Children wire a toy with plugs on short leads. This part is the plug's housing. Datum: the face of the socket, heights outward.

- Socket: mouth 8.7 mm, 0.5 mm deep; then a taper from 8.08 mm to 7.97 mm at its floor, 5 mm deep.
- A brass contact sits on the axis. Its knurled shank is 2.5 mm across and 2.4 mm long, from the datum up, with a 4 mm collar above. Below the datum its pin, 2.3 mm across, runs 6.8 mm inward, down the middle of the socket and through a hole in its floor. The contact is pressed in from the lead's end and must stay.
- The lead is 2.2 mm across. Its knot, 6.6 mm across, lies inside, from 9 to 16 mm height.
- A cap closes the top: bore 10.5 mm, with two opposite ledges 2 mm wide and 2.05 mm high that reach in to 9.2 mm. It goes on with a quarter turn and takes the pull on the lead.
- Plugs stand 20 mm apart.
- Small fingers set and draw it with 10 to 20 N.
- 80,000 a year.

The pull must be light but sure, so the spigot is cut into four jaws that spring. It is 8.16 mm at its root, about 0.07 mm tight, and 4.8 mm long, just short of the socket's floor. The force is to be tested.

Above it stands a barrel 12 mm across and 14 mm high, with a ring and four ribs to grip. Neighbours 20 mm apart leave room for fingers.

A floor 2.4 mm thick holds the contact's shank in a hole 0.04 mm tight. The contact's collar lands on that floor, which sets how far it is pressed in; the knurl's grip keeps it from being pushed back. The bore above is 7.2 mm wide at the top and takes the knot.

For the cap there is a 9 mm neck under a bead. Two gaps of 2.6 mm in the bead let the ledges through, and two stops end the quarter turn. The bead is 0.06 mm tight in the cap, which keeps it from turning back.

ABS is stiff enough for the barrel and springy enough for the jaws. It is moulded, with two slides for the neck.

The model, in FreeCAD:

```python
"""Plug body. The bead above its neck has two gaps for the cap's ledges, and two stops under it."""

from math import radians, tan

import FreeCAD as App
import Part
from FreeCAD import Vector

DRAFT, ROUND_DRAFT = 0.5, 0.8  # flat walls; cores and posts
ROUND_SLOPE = tan(radians(ROUND_DRAFT))
TIGHT = 0.06
RIVET_TIGHT = 0.04
LEAD_IN = 0.4
PEG_BORE = 5.2
STUD_DRAFT, SLIT_W = 0.65, 1.4  # the spigot takes its draft and slit width from here, and its diameter from SPIGOT_D
BARREL_D, BARREL_H, BARREL_BORE, GRIP_RIB_D, GRIP_RIB_FROM = 12, 14, 7.2, 1.2, 4
BARREL_RING_D, BARREL_RING_H = 13.2, 0.6
SPIGOT_D, SPIGOT_L, BARREL_FLOOR = 8.16, 4.8, 2.4  # four jaws, about 0.07 tight, so that a pinch of 10 to 20 N sets and draws the plug
NECK_D, NECK_H, BEAD_H, BAYONET_W = 9, 2.1, 2, 2.6  # the cap's bayonet
CAP_BORE = 10.5
CAP_WINDOW = (1.5, 2.2)
RIVET_D = 2.5

ORIGIN, X_AXIS, Z_AXIS = Vector(0, 0, 0), Vector(1, 0, 0), Vector(0, 0, 1)


def turned(*profile):
    """A round body about Z, from (radius, z) corners."""
    points = [Vector(r, 0, z) for r, z in profile]
    face = Part.Face(Part.makePolygon(points + points[:1]))
    return face.revolve(ORIGIN, Z_AXIS, 360)


def post(d, z0, z1, at=(0, 0)):
    """A round post, or the core of a hole, that narrows by the draft from z0 to z1."""
    height = abs(z1 - z0)
    return Part.makeCone(d / 2, d / 2 - height * ROUND_SLOPE, height, Vector(at[0], at[1], z0), Vector(0, 0, z1 - z0))


def block(x0, x1, y0, y1, z0, z1):
    """A pocket that narrows by the draft from z0 down to z1."""
    inset = (z0 - z1) * tan(radians(DRAFT))
    # a wedge narrows along its y, which is then turned to point down
    body = Part.makeWedge(x0, 0, y0, y0 + inset, x0 + inset, x1, z0 - z1, y1, y1 - inset, x1 - inset)
    body.rotate(ORIGIN, X_AXIS, -90)
    body.translate(Vector(0, 0, z0))
    return body


def stud(d, reach, jaws):
    """A moulded-on peg of spring jaws, up from z = 0 and rooted a little below it."""
    tip_r = d / 2 - (reach - LEAD_IN) * tan(radians(STUD_DRAFT))
    body = turned((0, -0.2), (d / 2, -0.2), (tip_r, reach - LEAD_IN), (tip_r - LEAD_IN, reach), (0, reach))
    body = body.cut(post(PEG_BORE, reach, 0))
    slit = block(-SLIT_W / 2, SLIT_W / 2, -d, d, reach, LEAD_IN)
    for i in range(jaws // 2):
        body = body.cut(slit.rotated(ORIGIN, Z_AXIS, i * 360 / jaws))
    return body


neck, top, seat = BARREL_H + NECK_H, BARREL_H + NECK_H + BEAD_H, (RIVET_D - RIVET_TIGHT) / 2
ring, bead = BARREL_H - BARREL_RING_H, lambda z: (CAP_BORE + TIGHT) / 2 - (z - BARREL_H) * ROUND_SLOPE

part = turned((0, 0), (BARREL_D / 2 - 0.4, 0), (BARREL_D / 2 - BARREL_H * ROUND_SLOPE, 0.3), (BARREL_D / 2, ring), (BARREL_RING_D / 2 - 0.1, ring), (BARREL_RING_D / 2, BARREL_H),
              (NECK_D / 2, BARREL_H), (NECK_D / 2, neck), (bead(neck), neck), (bead(top - 0.5), top - 0.5), (bead(top) - 0.3, top), (0, top))

gap = block(-BAYONET_W / 2, BAYONET_W / 2, NECK_D / 2 + 0.02, CAP_BORE, top, neck)
for angle in (0, 180):
    part = part.cut(gap.rotated(ORIGIN, Z_AXIS, angle))

stop = Part.makeBox(CAP_BORE, BAYONET_W / 2, NECK_H, Vector(0, -CAP_WINDOW[1] / 2 + 0.05 - BAYONET_W / 2, BARREL_H))
stop = stop.common(Part.makeCylinder(CAP_BORE / 2 - 0.1, NECK_H, Vector(0, 0, BARREL_H)))
spigot = stud(SPIGOT_D, SPIGOT_L, jaws=4).rotated(ORIGIN, X_AXIS, 180)
part = part.multiFuse([stop, stop.rotated(ORIGIN, Z_AXIS, 180), spigot]).removeSplitter()

part = part.cut(turned((0, top), (BARREL_BORE / 2, top), (BARREL_BORE / 2 - 0.25, BARREL_FLOOR), (seat + 0.2, BARREL_FLOOR), (seat, BARREL_FLOOR - 0.2), (seat, 0), (0, 0)))

rib = post(GRIP_RIB_D, ring, GRIP_RIB_FROM, at=(BARREL_D / 2 - 0.2, 0))
part = part.multiFuse([rib.rotated(ORIGIN, Z_AXIS, angle) for angle in (0, 90, 180, 270)])

result = part.removeSplitter()
Part.show(result)
```
